The 4 mm shaft of a small motor is pulled sideways by a belt with 50 N, and its outer end needs a ball bearing, 4 x 8 x 2 mm, of which this part is the seat; the bearing takes about 20 N. From the motor's face, three posts with M3 threads on a 38 mm circle end at 16 mm, a pinion hub on the shaft ends at 15.6 mm, and a brake with a 6.8 mm bore goes on top of the part, held by screws that pass through both. The posts may stand 0.1 mm off the shaft's true centre. Needed: 40 a year, for -70 to +50 °C.

With 20 N on the bearing, strength is no issue; what counts is that the seat lines up with the shaft. The plate has no pilot. Its three 3.4 mm holes leave 0.2 mm of play round M3 screws, so it centres itself on the shaft, and the brake's screws then clamp it.

It is cut from 3 mm 6061 sheet, and the seat is bored afterwards, because a laser edge is no bearing fit. The seat is 2.4 mm deep from the brake's side and ends on a 0.6 mm lip. The bearing is 2 mm wide, so the brake closes the seat without pinching it.

The shape is a 16 mm disc with three arms, each 7.5 mm wide, which leaves 2 mm of metal beside each screw hole.

CAD program (CadQuery, mm):

```python
"""Outboard plate."""

import math
import cadquery as cq

CLEAR = {2.5: 2.9, 3: 3.4, 4: 4.5, 5: 5.5}
EDGE = 0.3  # lead-in chamfer


def polar(r, angle):
    return (r * math.cos(math.radians(angle)), r * math.sin(math.radians(angle)))


def circle(d, count, start=0):
    return [polar(d / 2, start + k * 360 / count) for k in range(count)]


SHAFT_R = 2
BRAKE_SCREWS = circle(38, 3)
OUTBOARD_Z, OUTBOARD_T, OUTBOARD_R, OUTBOARD_ARM_W = 16, 3, 8, 7.5
OUTBOARD_BEARING, OUTBOARD_SEAT, OUTBOARD_LIP_R = (SHAFT_R, 4, 2), 2.4, 3.4  # MR84
BRAKE_Z = OUTBOARD_Z + OUTBOARD_T

base = cq.Workplane("XY", origin=(0, 0, OUTBOARD_Z))
part = base.circle(OUTBOARD_R).extrude(OUTBOARD_T)
for x, y in BRAKE_SCREWS:
    arm = (
        base.center(x / 2, y / 2)
        .slot2D(math.hypot(x, y) + OUTBOARD_ARM_W, OUTBOARD_ARM_W, math.degrees(math.atan2(y, x)))
        .extrude(OUTBOARD_T)
    )
    part = part.union(arm)

# the inner corners between the arms and the hub
part = (
    part.edges("|Z")
    .filter(lambda e: math.hypot(e.Center().x, e.Center().y) < OUTBOARD_R + 1)
    .fillet(3.2)
)

# bearing seat, with its lip and lead-in
part = (
    part.faces(">Z")
    .workplane(origin=(0, 0, BRAKE_Z))
    .cboreHole(2 * OUTBOARD_LIP_R, 2 * OUTBOARD_BEARING[1], OUTBOARD_SEAT)
    .edges(cq.selectors.NearestToPointSelector((0, 0, BRAKE_Z)))
    .chamfer(EDGE)
)

# brake screws
part = (
    part.faces(">Z")
    .workplane(origin=(0, 0, BRAKE_Z))
    .pushPoints(BRAKE_SCREWS)
    .hole(CLEAR[3])
)

result = part
```
